- Carries the lever of a drive tray, and the pull of its steel claws.
- Datum: top face of a PC-ABS front; all depths run down from it.
- Top plate of the front: 0 to 2.2, bore 3.95. Bottom plate: 23.3 to 25.5, bore 2.55.
- Upper claw: 2.4 to 3.6, hole 2.64. Lever: bore 2.70. Lower claw: 21.9 to 23.1, hole 2.64.
- A steel eye, 25.8 to 26.4, hole 2.60. Nothing may stand below 26.4.
- A thin sheet covers the top face, so nothing may stand above it.
- It goes in from above, after the lever, and must stay put while lever and claws turn.
- Upper claw's force: up to 337 N sideways.
- PC-ABS yields at about 55 MPa.
- One a tray, 200,000 a year.

The bores ask for a 2.5 mm shank, but the load sits right under the plastic top plate, which takes about 310 of the 337 N. On 2.5 mm that would be 310 / (2.5 × 2.2) = 56 MPa, at the plastic's yield. So the pin has a head 4 mm across and 2.1 high, sunk in the plate as its journal: 37 MPa.

The shank is 24.25 long and ends in the steel eye, 0.05 short of the limit. Between plate and eye it bends with about 600 N·mm, or 390 MPa. That calls for hardened steel: 420 stainless at 45 HRC.

It is cold-headed from wire, the head is knurled to grip the plate, and hardening follows. The pin itself never turns, so the plastic doesn't wear. A small chamfer at the shank's foot leads it in.

The part in CadQuery (millimetres):

```python
"""Hinge pin. z runs up from the head's underside, which lies 2.1 below the front's top face. The head's knurl is left off."""

import cadquery as cq

BEZEL_Z = (0.9, 26.4)
PLATE = 2.2
HINGE_D = 2.5
HINGE_HEAD = (4, PLATE - 0.1)
HINGE_L = BEZEL_Z[1] - HINGE_HEAD[1] - 0.05


def pin_head(d, head):
    return [(d / 2, 0), (head[0] / 2, 0), (head[0] / 2, head[1] - 0.2), (head[0] / 2 - 0.2, head[1]), (0, head[1])]


def pointed_end(d, length, point=0.3):
    return [(0, -length), (d / 2 - point * 0.75, -length), (d / 2, point - length)]


profile = pointed_end(HINGE_D, HINGE_L) + pin_head(HINGE_D, HINGE_HEAD)

result = cq.Workplane("XZ").polyline(profile).close().revolve(360, (0, 0, 0), (0, 1, 0))
```
